A two-bladed folding propeller needs a tie across its top that holds the upper ends of its two blade pivots. The pivots stand 20 mm either side of the shaft's axis; each ends in a 10 mm shoulder with a pilot of 5.97 mm diameter, 2 mm high, and is closed by an M4 screw on a 12 mm washer, with a 20 mm blade washer bearing from below. At full speed each pivot pulls outward with 1.17 kN. Four M3 screws with 5.5 mm heads fix the propeller to the motor, 5.75 mm along the line of pivots and 10 mm to either side of it from the axis, and a key must reach them from above with the propeller assembled; 1,800 ties a year, for outdoor use.

The load is plain tension between two points, which a flat strip carries best. I cut it by laser from 3.04 mm 5052-H32 sheet.

The ends are 20 mm round, to cover the blade washers. Between them the strap narrows to an 11 mm waist. That leaves 1.7 mm beside each M3 head, so the whole propeller comes off without being taken apart. The waist still carries 1,170 / (11 x 3.04) = 35 MPa. Radii of 6 mm lead from waist to ends and begin beyond the screw heads.

The 6 mm pivot holes decide how true the blades run and take the full pull, so they are drilled and reamed after the laser. The sheet is thicker than the 2 mm pilots, so the washers clamp the strap and not the pivot's end.

The part in CadQuery (millimetres):

```python
"""Propeller strap."""

import cadquery as cq

PIVOT_R = 20
BUSH_PILOT_D = 6
STRAP_T, STRAP_W, STRAP_WAIST, STRAP_BLEND = 3.04, 20, 11, 6
PIVOT_HOLES = [(-PIVOT_R, 0), (PIVOT_R, 0)]

eyes = cq.Workplane("XY").pushPoints(PIVOT_HOLES).circle(STRAP_W / 2).extrude(STRAP_T)

strap = (
    cq.Workplane("XY")
    .rect(2 * PIVOT_R, STRAP_WAIST)
    .extrude(STRAP_T)
    .union(eyes)
    .edges("|Z")
    .filter(lambda e: abs(e.Center().x) < PIVOT_R and abs(e.Center().y) > 1)
    .fillet(STRAP_BLEND)
    .faces(">Z")
    .workplane(origin=(0, 0, STRAP_T))
    .pushPoints(PIVOT_HOLES)
    .hole(BUSH_PILOT_D)
)

result = strap
```
